- Gas-tight cylinder of a vertical furnace vessel, cooled by water round it.
- Heights from the lower sealing face, angles from the x axis, mm.
- Joined to it for good: end flanges, bore 1,560, at heights 55 and 1,705; three water-guide bars at 500, 935 and 1,305.
- Radial tubes that pass tightly through it and a jacket of bore 1,630: thirty of 57 at 54, 126, 195, 270 and 345° by heights 415, 590, 800, 1,045, 1,220 and 1,440; six of 57 at 230°/570, 230°/1,230, 310°/1,230, 250°/580, 106°/1,400 and 262°/1,230; six of 90 at 90, 210 and 330°, and twelve of 56 at 10, 50, 130, 170, 250 and 290°, all at heights 870 and 1,520; one of 76.1 at 70.5°/580; one of 159 at 180°/400.
- Inside: vacuum to 1.47 bar gauge; hydrogen, chlorosilane, HCl. Outside: water at up to 4.5 bar.
- Six a year.

Pressure from outside sizes this wall. With vacuum inside and the water at 4.5 bar gauge, it bears 5.5 bar, while the gas pushes outward with only 1.47.

I roll it from one 316L plate, 12 thick, to the flanges' bore of 1,560, and 1,650 long. The squeeze is 0.55 x 792 / 12 = 36 MPa, which is little. Buckling matters more: for a plain cylinder, 0.92 x 193,000 x (786 / 1,650) x (12 / 786)^2.5 gives about 2.4 MPa, over four times the load. The 56 holes weaken it, but each is filled by a welded tube.

Each hole is 0.2 wider than its tube. They are bored after the shell is welded, through wall and jacket in one pass. Holes cut in the flat plate would have to meet those of the jacket after rolling and welding, and a tube with 0.2 of play forgives no such error.

316L is chosen for the chlorides on the gas side and for its welds.

The model, in OpenSCAD:

```openscad
// Inner wall.

$fn = 96;

SHELL_H = 1760;
BORE_R = 780;
WALL = 12;
FLANGE_T = 55;
PORT_PLAY = 0.2;
KF_TUBE = 57;
EXHAUST = [180, 400];
EXHAUST_D = 159;
RELIEF_WAY = [70.5, 700];
ROD_L = 490;
FOOT_BRIDGE_T = 30;
TOP_BRIDGE_T = 60;
ZONE_H = [320, 970];  // feet of the two heaters inside the vessel; the heights of their ports follow from them
FEED_H = [for (h = ZONE_H) h + FOOT_BRIDGE_T + ROD_L + TOP_BRIDGE_T / 2];
SIGHT_H = [570, 1230];
ELECTRODE_ANGLES = [90, 210, 330];
SUPPORT_ANGLES = [10, 50, 130, 170, 250, 290];
SOCKET_D = 56;
ELECTRODE_PORT_D = 90;
NOZZLE_ANGLES = [345, 54, 126, 195, 270];
NOZZLE_H = [415, 590, 800, 1045, 1220, 1440];  // six levels of gas nozzles at each angle
PYROMETER_ANGLE = 230;
WINDOW_ANGLE = 310;
GAUGE = [250, 580];
PURGE = [106, 1400];
PROBE = [262, SIGHT_H[1]];
RELIEF = [RELIEF_WAY[0], 580];
RELIEF_PIPE_D = 76.1;
NOZZLES = [for (a = NOZZLE_ANGLES, h = NOZZLE_H) [a, h]];
ELECTRODES = [for (h = FEED_H, a = ELECTRODE_ANGLES) [a, h]];
SUPPORTS = [for (h = FEED_H, a = SUPPORT_ANGLES) [a, h]];
PYROMETERS = [for (h = SIGHT_H) [PYROMETER_ANGLE, h]];
WINDOWS = concat(PYROMETERS, [[WINDOW_ANGLE, SIGHT_H[1]]]);
SHORT_PORTS = concat(WINDOWS, [GAUGE, PURGE, PROBE]);

PORT_TUBES = [
    [concat(NOZZLES, SHORT_PORTS), KF_TUBE],
    [ELECTRODES, ELECTRODE_PORT_D],
    [SUPPORTS, SOCKET_D],
    [[RELIEF], RELIEF_PIPE_D],
    [[EXHAUST], EXHAUST_D]
];
r0 = BORE_R;
r1 = BORE_R + WALL;
h0 = FLANGE_T;
h1 = SHELL_H - FLANGE_T;
eps = 1;

// The room of a radial hole, from the radius r outwards; at is (angle, height).
module pin(d, at, r, long) {
    rotate([0, 0, at[0]])
        translate([r, 0, at[1]])
            rotate([0, 90, 0])
                cylinder(d = d, h = long);
}

module drum() {
    difference() {
        translate([0, 0, h0])
            cylinder(r = r1, h = h1 - h0, $fn = 360);
        translate([0, 0, h0 - eps])
            cylinder(r = r0, h = h1 - h0 + 2 * eps, $fn = 360);
        for (port = PORT_TUBES, at = port[0])
            pin(port[1] + PORT_PLAY, at, r0 - 10, r1 - r0 + 20);
    }
}

drum();
```
